The battery of a mobile robot slides out through an opening in its side skirt. This part closes the opening.

Datum: the opening's front side and the skirt's lower edge.
- The opening is 362 mm wide and 271.5 mm high, and open at the bottom. The skirt is 2 mm sheet, and the outer faces should be flush.
- Two weld-on hinges have their axis 361 mm from the datum side, at heights of 34 and 239 mm.
- Two quarter-turn locks with 19 mm bodies sit 64.5 mm from that side, at heights of 54 and 216 mm.
- Two battery lamps, 302.5 mm from it at heights of 200 and 232 mm, must be seen with the hatch shut.
- The battery has its own fixing; the hatch bears only its weight and a hand's pull.
- Dust, mortar splashes, knocks from boots.
- Yearly need: 60.

Flush with a 2 mm skirt means 2 mm sheet. DC01 takes the weld-on hinges and the skirt's powder coat. The hatch is flat, so laser cutting is the only forming step.

It measures 359 × 270 mm, which leaves a 1.5 mm gap at the sides and the top, and it ends level with the skirt below. At about 1.5 kg it is easily held by two hinges. The corners are rounded to 3 mm.

The lock holes are 19.2 mm, an easy fit for the 19 mm bodies. They lie near the edge away from the hinges, one low and one high, so the free side is held at both ends. Two 12 mm holes let the crew read the battery's lamps without opening anything. The gap and these holes let some dust pass, so the hatch is a guard and not a seal.

The part in CadQuery (millimetres):

```python
"""Battery hatch, seen from outside: x runs to the robot's rear, y is the height over the ground, and the outer face is z = 2.
The brief's datum, the opening's front side and the skirt's lower edge, lies at x = -161.5, y = 96."""

import cadquery as cq

FLOOR_Z = 100
SHEET = 2
HATCH_Y = (-160, 199)
HATCH_TOP = 366
LOCKS = [(-97, 150), (-97, 312)]

hatch = (
    cq.Workplane("XY")
    .box(HATCH_Y[1] - HATCH_Y[0], HATCH_TOP - (FLOOR_Z - 4), SHEET, centered=False)
    .translate((HATCH_Y[0], FLOOR_Z - 4, 0))
    .edges("|Z")
    .fillet(3)
    .faces(">Z")
    .workplane(origin=(0, 0, 0))
    .pushPoints(LOCKS)
    .hole(19.2)
    .pushPoints([(141, 296), (141, 328)])  # sight holes for the battery's lamps
    .hole(12)
)

result = hatch
```
